- This axle carries the twin wheels of a heavy cart's caster, and moves up and down in its fork under two springs.
- Datum: the middle of the axle. Wheel centres at 48 each side, on bearings of 45 bore.
- Fork legs: inner faces at 104.5, 15.9 thick. Each has an upright slot 36.4 wide, in which the axle slides 14 without turning.
- Below, it rests on a plate across each slot. That plate's top is 22.5 under the axle's centre when the springs are extended.
- Springs push down at 168 each side. Their seats have a foot of 40, 18 above the axle's centre, each held by one M12 screw.
- Load: 21.8 kN in normal use, 33.4 kN with another wheel in a dip.
- 40 a year, on a dusty shop floor.

Wheels push up at 48 and springs push down at 168, so the middle of the axle takes the full moment: 16.7 kN x 0.12 m = 2.0 kN m. On a diameter of 45 that is 224 MPa. With jolts on top, plain C45 would have little left, so it is tempered 42CrMo4.

The axle is 380 long and stays round under the wheels, 0.03 under 45, so the bearings slide on. From 104 outward, two flats bring it to 36 across. They slide in the slots with 0.4 of play and stop the axle from turning. Top and bottom stay round there, so nearly all the bending depth is kept.

At each end a pad 44 long is milled 18 above the centre for the spring's seat, with an M12 thread straight through.

It is turned on a centre. Flats, pads and threads then follow in one set-up, so they stay square to each other.

The part in CadQuery (millimetres):

```python
"""Caster axle. Its top is at +x."""

from math import radians, tan
import cadquery as cq

SLIP = 0.03
PIN_D = 45
COLLAR_L = 16
FORK_PLAY = 1
PIN_FLATS = 36
FLAT_CUTTER = 19.05
SPRING_Y = 168
SPRING_PAD = 44
IDLER_HUB_L = 80
TWIN_PITCH = IDLER_HUB_L + COLLAR_L
FORK_GAP = 2 * TWIN_PITCH + COLLAR_L + FORK_PLAY

CENTRE_HOLE = (8, 60)
PIN_END, PIN_CHAMFER, PIN_CENTRE = SPRING_Y + SPRING_PAD / 2, 2, 5
FLAT_START = (FORK_GAP - FORK_PLAY) / 2
SPRINGS = [(0, -SPRING_Y), (0, SPRING_Y)]

# centre hole
centre_depth = PIN_CENTRE / 2 / tan(radians(CENTRE_HOLE[1] / 2))
centre_hole = (
    cq.Workplane("XZ")
    .polyline([(0, PIN_END - centre_depth), (PIN_CENTRE / 2, PIN_END), (0, PIN_END)])
    .close()
    .revolve(360, (0, 0, 0), (0, 1, 0))
)

axle = (
    cq.Workplane("XY")
    .circle((PIN_D - SLIP) / 2)
    .extrude(PIN_END, both=True)
    .edges("%CIRCLE and (>Z or <Z)")
    .chamfer(PIN_CHAMFER)
    .cut(centre_hole)
    # flats that slide in the legs, with the cutter's run-out
    .copyWorkplane(cq.Workplane("YZ"))
    .rarray(PIN_FLATS + FLAT_CUTTER, FLAT_START + PIN_END, 2, 2)
    .slot2D(PIN_END - FLAT_START + FLAT_CUTTER, FLAT_CUTTER, 90)
    .cutBlind(PIN_D, both=True)
    # pads for the springs' seats
    .copyWorkplane(cq.Workplane("YZ", origin=(PIN_FLATS / 2, 0, 0)))
    .pushPoints(SPRINGS)
    .rect(PIN_D, SPRING_PAD)
    .cutBlind(PIN_D)
    .copyWorkplane(cq.Workplane("YZ"))
    .pushPoints(SPRINGS)
    .circle(12 / 2)
    .cutBlind(PIN_D, both=True)
)

result = axle
```
